- Upper half of a folding drone arm with a clockwise rotor; it covers motor and gears.
- Datum: rotor axis on the split plane; x outward, z up.
- Lower half: 11 mm wide beam, 21.2 mm round pod, 13 mm round root. Its 7.9 mm sleeve, on the fold axis at (-82.5, +4.7), rises to z = 3.6. Four 1.4 × 4 mm tapping screws come up through it at (-12.2, ±7), (-44, 0) and (-74.5, -2.4); their heads seat at z = -1, the last at z = -2.
- A shell face lies over the root at z = 3.675.
- Motor: 8 mm can on the x axis, from x = -10.4 to -26.4, with two 0.8 mm leads and a fitted plug; the leads leave past the sleeve, away from the rotor. It needs cooling air, and a dab of silicone bonds it to the lower half against its torque.
- Bronze bush on the rotor axis: 4 mm diameter, foot at z = 4.25, 5 × 0.5 mm flange with its top at z = 7.25.
- Blades sweep above z = 10.
- Loads: 0.5 N of lift on the bush's foot; 1.3 mN·m of motor torque; 1 m falls.
- 400,000 a year.

The part is an ABS moulding with 1 mm walls, and every feature opens up or down, so the tool needs no slide. For this, the wall at the can's front face runs up to z = 5.2, into the pod's higher roof. If it stopped at z = 4.7, it would leave a recess 0.2 mm deep and 0.4 mm high that would catch on the core. The beam is 5.5 mm high over the motor and ramps down to 3.6 mm at the root, which must turn under the shell.

Two half-round ribs centre the can, and a wall at each end keeps it in place. Eight flats, 3.91 mm across, grip the 4 mm bush against the lift; they crush locally instead of splitting the boss. The flange rests on the pod, so a push on the rotor goes into the roof.

Eight round vents over the can and four slots in the pod let rotor wash in. An 8 mm hole takes the sleeve. Beside it, a 4 mm notch runs from the split plane through the roof, so the motor is laid in with its plug on. Four pilot holes take screws from below; the one at the root ties the halves together near the fold axis.

CAD program (CadQuery, mm):

```python
"""Arm top CW. It is drawn as its mirror image, with y reversed, until the last step."""

import math
import cadquery as cq

THIN = 1  # walls
RIB, STOUT_RIB = 1, 1.25
DRAFT = 2
RIB_DRAFT = 0.5
SHUT_DRAFT = 3  # where steel shuts on steel
GLUE_GAP = 0.1
SMALL_SCREW = (1.4, 4)
ARM_LENGTH, ARM_CRANK = 82.5, 4.7  # from the rotor to the fold axis: along the arm, and across it
PIVOT = (-ARM_LENGTH, -ARM_CRANK)
ARM_HALF, ARM_H, ARM_EDGE = 5.5, 5.5, 1.2
ROOT_H, BARREL_R = 3.6, 6.5
FLANK_END, FLARE_START = -75, -71.7
RAMP = ((-58.5, 5, ARM_H), (-51.8, -5, ARM_H), (-62.5, 5, ROOT_H))
RIDGE_FROM, RIDGE_TO, RIDGE_W, RIDGE_H = -52.5, -13, 4.2, 0.3
VENT_X, VENT_PITCH, VENT_Y, VENT_D, VENTS = -19, 3.6, 3.5, 1.4, 4
POD_R, POD_EAVE, POD_TOP, POD_FLAT, POD_EDGE = 10.6, 6.3, 7.1, 3, 2
POD_BLOCK_X, POD_BLOCK_W, POD_BLOCK_H, POD_BLOCK_L = 11.1, 7, 6.3, 2.6
POD_WINDOW_X, POD_WINDOW = -7.6, (1.8, 4)  # over the pinion
POD_VENTS, POD_VENT_R, POD_VENT_W, POD_VENT_SWEEP = 4, 6.7, 2.6, 22
LUG_X, LUG_Y, LUG_R, LUG_H = -12.2, 7, 1.6, 4.4
ARM_SCREW_X = -44
ROOT_SCREW, ROOT_JOINT = (-74.5, 2.4), -1  # ties the halves into a box where the arm bends most
POD_TABS = (0, 100, -100)
TAB_W = 1.6
TAB_H = 1
LEAD_EXIT, LEAD_EXIT_W = 175, 4  # heading from the fold axis and width of the notch for the motor leads
SLEEVE_D = 7.9
MOTOR_D = 8
MOTOR_L = 16
MOTOR_NOSE = 3
MOTOR_X = -10.4  # the can's front face
CRADLE_PLAY, MOTOR_END_PLAY = 0.06, 0.3
CRADLES_X = (VENT_X - VENT_PITCH, VENT_X + VENT_PITCH)
BUSH_OD = 4
FLANGED_BUSH_L, BUSH_FLANGE_D, BUSH_FLANGE_T = 3, 5, 0.5
SEAT_FLATS, SEAT_CRUSH = 8, 0.09  # a bush is gripped by flats, which crush without splitting the boss
UPPER_BUSH_Z = 4.25
FLANGE_Z = UPPER_BUSH_Z + FLANGED_BUSH_L - BUSH_FLANGE_T  # the flange lies on top, so a push on the rotor goes into the pod


def tan(degrees):
    return math.tan(math.radians(degrees))


def oblong(x0, x1, width, radius, z0, z1, angle=0):
    """A block with rounded corners, true to size at z0; its sides lean in by the angle."""
    plan = cq.Sketch().rect(x1 - x0, width).vertices().fillet(radius)
    return cq.Workplane("XY", origin=((x0 + x1) / 2, 0, z0)).placeSketch(plan).extrude(z1 - z0, taper=angle)


def rib(x0, x1, y0, y1, root, tip, angle=RIB_DRAFT):
    """A drafted block whose sizes hold at its tip."""
    height = abs(tip - root)
    spread = 2 * height * tan(angle)
    plane = cq.Plane(((x0 + x1) / 2, (y0 + y1) / 2, root), (1, 0, 0), (0, 0, tip - root))
    return cq.Workplane(plane).rect(x1 - x0 + spread, y1 - y0 + spread).extrude(height, taper=angle)


def pin(x, y, root, tip, d, angle=RIB_DRAFT):
    """A drafted round post or hole whose diameter holds at its tip."""
    height = abs(tip - root)
    place = cq.Vector(x, y, root), cq.Vector(0, 0, tip - root)
    if angle:
        return cq.Workplane(obj=cq.Solid.makeCone(d / 2 + height * tan(angle), d / 2, height, *place))
    return cq.Workplane(obj=cq.Solid.makeCylinder(d / 2, height, *place))


def along_x(x0, x1, d):
    return cq.Workplane("YZ", origin=(x0, 0, 0)).circle(d / 2).extrude(x1 - x0)


def bar(x0, x1, half, height):
    """A length of the arm, with drafted flanks."""
    top = half - height * tan(DRAFT)
    return (
        cq.Workplane("YZ", origin=(x0, 0, 0))
        .polyline([(-half, 0), (half, 0), (top, height), (-top, height)])
        .close()
        .extrude(x1 - x0)
    )


def slope(points, inset=0):
    """The plane through three points, facing up, set in by a wall."""
    a, b, c = (cq.Vector(*p) for p in points)
    normal = (c - a).cross(b - a).normalized()
    return cq.Plane(a - normal * inset, b - a, normal)


def pilot_hole(x, y, mouth, floor, screw):
    return pin(x, y, mouth, floor, 0.8 * screw[0])


def boss_d(screw):
    return screw[0] + 1.8


def tab(inside, floor, top=TAB_H, thick=RIB):
    """A rib on a wall whose inner face is at x = inside; it hangs below the seam (z = 0) and locates the other half."""
    return rib(inside - thick - 0.05, inside + 0.3, -TAB_W / 2, TAB_W / 2, floor, 0).union(
        rib(inside - thick - 0.05, inside - 0.05, -TAB_W / 2, TAB_W / 2, 0, -top, 0)
    )


def barrel_tangent(point, side):
    """Where a line from the point touches the root's barrel."""
    dx, dy = point[0] - PIVOT[0], point[1] - PIVOT[1]
    heading = math.atan2(dy, dx) + side * math.acos(BARREL_R / math.hypot(dx, dy))
    return PIVOT[0] + BARREL_R * math.cos(heading), PIVOT[1] + BARREL_R * math.sin(heading)


def arm_form(inset=0):
    """Half an arm, standing on its split plane: cranked root, beam and pod."""
    flank, flare, ramp_x = (FLANK_END, ARM_HALF), (FLARE_START, -ARM_HALF), RAMP[1][0]
    half, high = ARM_HALF - inset, ARM_H - inset

    # the flared barrel runs on into the straight part of the root
    low, up = barrel_tangent(flare, -1), barrel_tangent(flank, 1)
    end_x = FLARE_START + 2
    end_y = flare[1] + (end_x - flare[0]) * (flare[1] - low[1]) / (flare[0] - low[0])
    barrel = (
        cq.Workplane("XY")
        .moveTo(*low)
        .lineTo(end_x, end_y)
        .lineTo(end_x, ARM_HALF)
        .lineTo(*flank)
        .lineTo(*up)
        .threePointArc((PIVOT[0] - BARREL_R, PIVOT[1]), low)
        .close()
    )
    if inset:
        barrel = barrel.offset2D(-inset)
    barrel = barrel.extrude(ROOT_H - inset, taper=DRAFT)
    root = barrel.union(bar(FLANK_END + 1, ramp_x, half, ROOT_H - inset))

    beam = (
        bar(FLARE_START + 2, -POD_R / 2, half, high)
        .edges("|X and >Z")
        .fillet(max(ARM_EDGE - inset, 0.3))
        .cut(cq.Workplane(slope(RAMP, inset)).rect(60, 60).extrude(20))
    )

    eave = POD_EAVE - inset
    pod = (
        cq.Workplane("XZ")
        .polyline([
            (0, 0),
            (POD_R - inset, 0),
            (POD_R - inset - eave * tan(DRAFT), eave),
            (POD_FLAT, POD_TOP - inset),
            (0, POD_TOP - inset),
        ])
        .close()
        .revolve(360, (0, 0, 0), (0, 1, 0))
        .edges("%CIRCLE")
        .edges(cq.selectors.RadiusNthSelector(1))
        .fillet(POD_EDGE - inset)
    )
    return root.union(beam).union(pod)


def bush_seat(mouth, end):
    """Flats that grip a bush, with a lead-in at the mouth."""
    d = BUSH_OD - SEAT_CRUSH
    over_corners = d / math.cos(math.pi / SEAT_FLATS)
    seat = cq.Workplane("XY", origin=(0, 0, end)).polygon(SEAT_FLATS, over_corners).extrude(mouth - end)
    return seat.union(pin(0, 0, mouth, mouth - 0.3, d - 0.1, 45))


def pod_vent():
    """A curved slot about the rotor's axis, centred on +x."""
    inner, outer = POD_VENT_R - POD_VENT_W / 2, POD_VENT_R + POD_VENT_W / 2
    c, s = math.cos(math.radians(POD_VENT_SWEEP / 2)), math.sin(math.radians(POD_VENT_SWEEP / 2))
    return (
        cq.Workplane("XY", origin=(0, 0, ARM_H - THIN - 0.4))
        .moveTo(outer * c, -outer * s)
        .threePointArc((outer, 0), (outer * c, outer * s))
        .tangentArcPoint((inner * c, inner * s), relative=False)
        .threePointArc((inner, 0), (inner * c, -inner * s))
        .tangentArcPoint((outer * c, -outer * s), relative=False)
        .close()
        .extrude(4)
    )


def arm_half():
    """The hollow form, the screw lugs, the motor's cradles, the vents and the bush's seat."""
    boss = UPPER_BUSH_Z + 0.25
    block = (
        oblong(POD_BLOCK_X - POD_BLOCK_L, POD_BLOCK_X, POD_BLOCK_W, 0.8, 0, POD_BLOCK_H, DRAFT)
        .faces(">Z")
        .edges()
        .fillet(0.5)
    )
    lugs = (
        cq.Workplane("XY", origin=(LUG_X, 0, 0))
        .slot2D(2 * LUG_Y + 2 * LUG_R, 2 * LUG_R, 90)
        .extrude(LUG_H, taper=1)
        .faces(">Z")
        .edges()
        .fillet(0.7)
    )
    half = arm_form().union(block).union(lugs).cut(arm_form(THIN))

    # cradles that centre the motor, with a wall at each end; the front one must reach into the pod's higher roof
    front, rear = MOTOR_X + MOTOR_END_PLAY / 2, MOTOR_X - MOTOR_L - MOTOR_END_PLAY / 2
    for x in (front + 0.05 + RIB / 2, *CRADLES_X, rear - 0.05 - RIB / 2):
        half = half.union(rib(x - RIB / 2, x + RIB / 2, 0.7 - ARM_HALF, ARM_HALF - 0.7, ARM_H - 0.3, 0))
    half = half.cut(along_x(rear, front, MOTOR_D + CRADLE_PLAY))
    half = half.cut(along_x(front, front + 1.5, MOTOR_NOSE + 0.4))
    half = half.cut(along_x(rear - 2, rear, MOTOR_D - 2))

    # the rotor's wash goes in at the top's vents, past gear and motor, and out at the bottom's
    half = half.cut(
        cq.Workplane("XY", origin=(VENT_X, 0, ARM_H - THIN - 0.4))
        .rarray(VENT_PITCH, 2 * VENT_Y, VENTS, 2)
        .circle(VENT_D / 2)
        .extrude(4)
    )
    for i in range(POD_VENTS):
        half = half.cut(pod_vent().rotate((0, 0, 0), (0, 0, 1), (180 + 360 * i) / POD_VENTS))

    half = half.union(pin(0, 0, POD_TOP - THIN / 2, boss, BUSH_OD + 2 * STOUT_RIB, 0))
    return half.cut(bush_seat(FLANGE_Z, boss))


def lead_exit():
    """A notch from the split line up through the roof, so that a motor is laid in with its plug on"""
    return (
        rib(SLEEVE_D / 2 + THIN + 0.1, BARREL_R + 1, -LEAD_EXIT_W / 2, LEAD_EXIT_W / 2, -0.5, ROOT_H, SHUT_DRAFT)
        .rotate((0, 0, 0), (0, 0, 1), LEAD_EXIT)
        .translate((*PIVOT, 0))
    )


top = arm_half()
top = top.union(oblong(RIDGE_FROM, RIDGE_TO, RIDGE_W, 0.8, ARM_H, ARM_H + RIDGE_H, 30))
window_z = ARM_H - THIN - 0.4
top = top.cut(
    oblong(POD_WINDOW_X - POD_WINDOW[0] / 2, POD_WINDOW_X + POD_WINDOW[0] / 2, POD_WINDOW[1], 0.3, window_z, window_z + 4)
)
top = top.cut(pin(0, 0, FLANGE_Z, POD_TOP, BUSH_FLANGE_D + 0.2, 0))

# the bottom's sleeve comes up through the roof
r = (SLEEVE_D + GLUE_GAP) / 2
sleeve_hole = (
    cq.Workplane("XZ")
    .polyline([(0, 0), (r + 0.3, 0), (r, 0.3), (r, THIN), (0, THIN)])
    .close()
    .revolve(360, (0, 0, 0), (0, 1, 0))
    .translate((*PIVOT, ROOT_H - THIN))
)
top = top.cut(sleeve_hole).cut(lead_exit())

for angle in POD_TABS:
    top = top.union(tab(POD_R - THIN - 0.05, POD_EAVE - THIN + 0.2).rotate((0, 0, 0), (0, 0, 1), angle))

# web from the root's boss to the wall
web = rib(0, 2.5, -TAB_W / 2, TAB_W / 2, ROOT_H - THIN, 0)
top = top.union(web.rotate((0, 0, 0), (0, 0, 1), 100).translate((*ROOT_SCREW, 0)))

for x, y, joint, high in ((ARM_SCREW_X, 0, 0, ARM_H), (*ROOT_SCREW, ROOT_JOINT, ROOT_H)):
    top = top.union(pin(x, y, high - THIN, joint, boss_d(SMALL_SCREW)))
    top = top.cut(pilot_hole(x, y, joint, high - THIN, SMALL_SCREW))
for y in (LUG_Y, -LUG_Y):
    top = top.cut(pilot_hole(LUG_X, y, 0, LUG_H, SMALL_SCREW))

result = top.mirror("XZ")
```
